Some robots carry a plate with screws on 66 x 38 mm in place of a standard flange. A tool changer is then centred on that plate by two sleeves, each round one of the screws. Datum: the joint between the two.
- Changer side: seat 10 H7, 2.5 mm deep, aluminium
- Robot side: seat 10 H7, 3 mm deep
- An M6 screw passes through the middle
- The joint must close fully
- Has to come out by hand on robots without these seats, and go back in many times
- 1,600 a year

The two seats together are 5.5 mm deep, so a length of 5 mm fills the changer's side, reaches 2.5 mm into the robot's, and leaves 0.5 mm before it could hold the joint open.

It must slip in and out by hand yet still centre, so the outside is ground to 9.98 mm. I turn it from 42CrMo4 bar and harden it before grinding; a soft sleeve would pick up burrs on its edges and then scrape the aluminium seat. Both ends have a 0.8 mm chamfer, which finds the seat easily.

The bore is 6.2 mm. That passes the M6 screw without touching it, and leaves a wall of 1.9 mm.

The model, in OpenSCAD:

```openscad
// Centring sleeve. z = 0 is its end on the floor of the changer's seat; the joint is at z = 2.5, and the robot lies toward +z.

$fn = 96;

EDGE = 0.3;  // broken edges and the mouths of plain holes
SLEEVE_SEAT_D = 10;  // H7
SLEEVE_D = SLEEVE_SEAT_D - 0.02;  // slips in, and comes out for a flange that has no seats
SLEEVE_BORE = 6.2;
SLEEVE_L = 5;
SLEEVE_CHAMFER = 0.8;

module sleeve() {
    rotate_extrude()
        polygon([
            [SLEEVE_BORE / 2, 0],
            [SLEEVE_D / 2 - SLEEVE_CHAMFER, 0],
            [SLEEVE_D / 2, SLEEVE_CHAMFER],
            [SLEEVE_D / 2, SLEEVE_L - SLEEVE_CHAMFER],
            [SLEEVE_D / 2 - SLEEVE_CHAMFER, SLEEVE_L],
            [SLEEVE_BORE / 2 + EDGE, SLEEVE_L],
            [SLEEVE_BORE / 2, SLEEVE_L - EDGE]
        ]);
}

sleeve();
```
